A sensor turret is pushed up by a spring and drawn down 22 mm by a motor's M4 lead screw; this part links the screw's nut to the turret, and must let a hand push the turret down without moving the nut. The nut is knurled brass, 7 mm across and 3 mm long, and a fixed steel rod, 4 mm across, stands parallel to the screw with its axis 15.5 mm away. The turret offers a recess, 3 mm deep, open at the top and with a 5 mm hole in its floor for the screw, that reaches 6 mm round the screw's axis and 4.9 mm round the rod's; its floor pushes up with as much as 4 N, while the screw's drag tries to turn the nut with up to 15 N mm. We need 300,000 a year, running dry in household dust.

Because the turret must be free to leave the nut downwards, the holder simply lies in the recess and the spring keeps the recess's floor against it. Nothing joins the two.

It is a flat acetal link, 3 mm thick, which slides on the steel rod without grease. One end, 11 mm across, has a 6.92 mm hole that the knurled nut is pressed into, with 2 mm of wall round it. The other end, 8.8 mm across, has a 4.25 mm hole for the rod. The rod stops the nut from turning: 15 N mm over 15.5 mm is only 1 N, so the loose hole doesn't bind.

The outline stays 0.5 mm inside the recess. Each hole has a 0.4 mm chamfer where its mate enters, the nut from above and the rod from below. The nut ends flush with the link's underside, so the recess's floor bears on the nut as well and the press fit doesn't carry the 4 N alone.

The model, in CadQuery:

```python
"""Nut holder. It pulls the turret down against its spring, and the rod keeps it from turning.

The origin is on the turret's axis, at the level of the floor that the product stands on. z points up, and the recess's floor is at 79.5.
"""

import math
import cadquery as cq


def polar(r, angle, at=(0, 0)):
    return at[0] + r * math.cos(math.radians(angle)), at[1] + r * math.sin(math.radians(angle))


def heading(a, b):
    return math.degrees(math.atan2(b[1] - a[1], b[0] - a[0]))


PRESS = 0.04  # the nut's hole is smaller than the nut by twice this
LEAD_IN = 0.4
DECK_Z = 82.5
TURRET = (0, -94.5)
TURRET_RODS = [(30.5, -119.5), (-17, -132)]
TURRET_SCREW = (39, -132.5)
ROD_D = 4
NUT_D = 7
NUT_H = 3


def hull(a, r, b, q):
    """The outline of a band round two circles (centres a and b, radii r and q)."""
    along = heading(a, b)
    lean = math.degrees(math.acos((r - q) / math.dist(a, b)))
    return (
        cq.Workplane("XY", origin=(0, 0, DECK_Z - NUT_H))
        .moveTo(*polar(r, along + lean, a))
        .threePointArc(polar(r, along + 180, a), polar(r, along - lean, a))
        .lineTo(*polar(q, along - lean, b))
        .threePointArc(polar(q, along, b), polar(q, along + lean, b))
        .close()
    )


def lead_in(body, d, z, at, up):
    """A through hole with a chamfer at its mouth, z, which faces up or down."""
    mouth = cq.Plane(origin=(*at, z), xDir=(1, 0, 0), normal=(0, 0, 1 if up else -1))
    return (
        body.copyWorkplane(cq.Workplane(mouth))
        .pushPoints([(0, 0)])
        .cskHole(d, d + 2 * LEAD_IN, 90)
    )


def from_turret(*points):
    return [(x - TURRET[0], y - TURRET[1]) for x, y in points]


main, screw = from_turret(TURRET_RODS[0], TURRET_SCREW)
holder = hull(screw, 5.5, main, 4.4).extrude(NUT_H)
holder = lead_in(holder, NUT_D - 2 * PRESS, DECK_Z, screw, up=True)
holder = lead_in(holder, ROD_D + 0.25, DECK_Z - NUT_H, main, up=False)

result = holder
```
